Parcel carriers turn and shake a pool robot at up to 5 g, and its 650 g battery must neither rattle nor chafe in its dry box. The battery stands in a cradle, and two ribs of the box's cover, each 2.2 mm thick and 26 mm long at its end, come down to 3.5 mm above its wrapped top, 50 mm either side of the middle; one piece is needed at each rib to fill that gap and take up the battery's tolerance. Upside down, each piece carries half the battery's 32 N, and the yearly need is 40,000.

A hard spacer would either leave play or crush the pack, because the wrapped battery varies in height. Foam takes up the difference.

The piece is 5 mm thick for a 3.5 mm gap, so the closed cover squeezes it by 30%. It still presses if the battery comes out a millimetre low.

Each rib bears on 2.2 × 26 mm. With 16 N that is about 0.28 MPa, enough to squeeze a soft foam further, but it stays between the rib's edge and the battery's wrap.

At 10 × 30 mm it is wider and longer than the rib, so it needn't be placed exactly. A self-adhesive back holds it on the battery while the cover is lowered over it, when nobody can see or reach it. Rounded corners of 2 mm keep it from peeling, and it is cut from sheet with a simple die.

The model, in CadQuery:

```python
"""Battery pad."""

import cadquery as cq

PAD = (10, 30, 5)

thickness = PAD[2]

result = (
    cq.Workplane("XY")
    .rect(*PAD[:2])
    .extrude(thickness)
    .edges("|Z")
    .fillet(2)
)
```
